To spin 0.2 mL tubes in a rotor made for 2 mL ones, a centrifuge is supplied with four adapters, 12,000 a year, used in opposite pairs. The small tube is 6.1 mm wide at its mouth, tapers with a full cone angle of 17° and is about 20 mm long; the rotor's hole is 11.1 mm wide and 36.5 mm deep, leans 40° and has a seat round its mouth for a rim of 13 mm. With the mouth 32.4 mm from the axis and 14,500 rpm, everything in the hole is driven down it, and the adapter has to stand 121 °C steam for 20 minutes as well as spilt samples.

Steam at 121 °C and wet samples call for polypropylene, in a medical grade, and 12,000 a year justify an injection mould.

The adapter hangs in the hole as a large tube does, on a flange 13 mm across and 1.2 mm thick. Below it the body is 10.8 mm wide, which leaves 0.15 mm all round, so it drops in and lifts out by hand.

Inside, a 17° cone matches the small tube and supports its wall over 13 mm. Its mouth is 6.2 mm, so the tube settles 0.1 / (2 × tan 8.5°) = 0.3 mm into it. The foot is open and lets the tube's tip through. This keeps the adapter short and its mass near 0.8 g, which matters because at about 35 mm radius it already pulls outward with 0.0008 × 0.035 × 1,518² = 65 N. The lower body tapers to leave a 2 mm wall at the end.

CAD program (FreeCAD, mm):

```python
"""Small adapter. Takes a 0.2 mL tube: a cone of 17 degrees, 6.2 at its mouth."""

import FreeCAD as App
import Part
from FreeCAD import Vector
from math import radians, tan

TUBE_D = 10.8
TUBE_RIM_D = 13
TUBE_RIM = 1.2


def turned(points):
    """A solid about z from its half section."""
    corners = [Vector(x, 0, z) for x, z in points]
    half = Part.Face(Part.makePolygon(corners + corners[:1]))
    return half.revolve(Vector(0, 0, 0), Vector(0, 0, 1), 360)


r, mouth, deep = TUBE_D / 2, 3.1, 13
tip = mouth - deep * tan(radians(8.5))

result = turned([
    (mouth, TUBE_RIM),
    (TUBE_RIM_D / 2, TUBE_RIM),
    (TUBE_RIM_D / 2, 0),
    (r, 0),
    (r - 0.07, -6.5),
    (tip + 2, TUBE_RIM - deep),
    (tip, TUBE_RIM - deep),
])
Part.show(result)
```
